Splashing water must not pass between a socket's flange and the box it is screwed to, and this part seals that joint, at 100,000 a year. Taking the centre of the flange's back as datum, it lies in a recess 72 × 83 mm and 1.3 mm deep with 6 mm corners, and is pressed against a flat seat by a land about 2 mm wide round the edge; a collar 61.6 mm across passes through, 1 mm above centre and leaning 10° from square, which makes it 62.5 mm high in this plane, with a half-round ridge of 5.9 mm radius centred about 30 mm below, and four 3 mm screws stand on a 60 mm square. The flange's own rim meets the seat when the screws are tight, and the part must stay on the socket by itself until then.

With a hard stop at 1.3 mm, the thickness decides the seal. A 2 mm sheet is squeezed by 0.7 mm, or 35%, however hard the screws are driven. Soft closed-cell EPDM sponge takes that without bowing the flange, and it doesn't soak up water.

The part is one flat piece, so a steel-rule die cuts it from sheet. It covers the recess right in to the collar instead of following only the narrow land. That gives webs of at least 4.3 mm, which are easy to cut and handle, and lets the 61.5 mm hole, stretched by about 1 mm in height, hold lightly on the leaning collar, so no glue is needed. The outside is 0.2 mm smaller than the recess. A 6.9 mm radius notch clears the ridge by about 1 mm. The screw holes are 3.1 mm, close round the shanks.

The part in FreeCAD (millimetres):

```python
"""Flange gasket. It is stretched over the collar, and so stays in the flange's recess."""

from math import radians, sqrt, tan
import FreeCAD as App
import Part
from FreeCAD import Vector

PLAY = 0.2
FLANGE_SCREW_D = 3
FLANGE_W, FLANGE_L, FLANGE_T, FLANGE_R, FLANGE_PITCH = 74, 85, 5.5, 7, 60
RIM = 1
GASKET_T = 2
GASKET_BORE = 61.5
COLLAR_TILT = 10
COLLAR_WALL = 2
KEY_R = 3.9
KEY_Y = -30
SKEW = FLANGE_T * tan(radians(COLLAR_TILT))
CORNERS = [(x, y) for x in (-FLANGE_PITCH / 2, FLANGE_PITCH / 2)
           for y in (-FLANGE_PITCH / 2, FLANGE_PITCH / 2)]

width = FLANGE_W - 2 * RIM - PLAY
length = FLANGE_L - 2 * RIM - PLAY
gasket = Part.makeBox(width, length, GASKET_T, Vector(-width / 2, -length / 2, 0))
upright = [e for e in gasket.Edges if e.BoundBox.ZLength > GASKET_T / 2]
gasket = gasket.makeFillet(FLANGE_R - RIM, upright)

# The bore and the key's notch are one opening, of two arcs that meet at (+-meet_x, meet_y)
bore_r = GASKET_BORE / 2
notch_r = KEY_R + COLLAR_WALL + 1
dist = SKEW - KEY_Y
drop = (dist**2 + bore_r**2 - notch_r**2) / (2 * dist)
meet_x = sqrt(bore_r**2 - drop**2)
meet_y = SKEW - drop
right = Vector(meet_x, meet_y, 0)
left = Vector(-meet_x, meet_y, 0)
bore_arc = Part.Arc(right, Vector(0, SKEW + bore_r, 0), left).toShape()
notch_arc = Part.Arc(left, Vector(0, KEY_Y - notch_r, 0), right).toShape()
opening = Part.Face(Part.Wire([bore_arc, notch_arc])).extrude(Vector(0, 0, GASKET_T))

holes = [Part.makeCylinder(FLANGE_SCREW_D / 2 + 0.05, GASKET_T, Vector(x, y, 0))
         for x, y in CORNERS]

result = gasket.cut([opening] + holes)
Part.show(result)
```
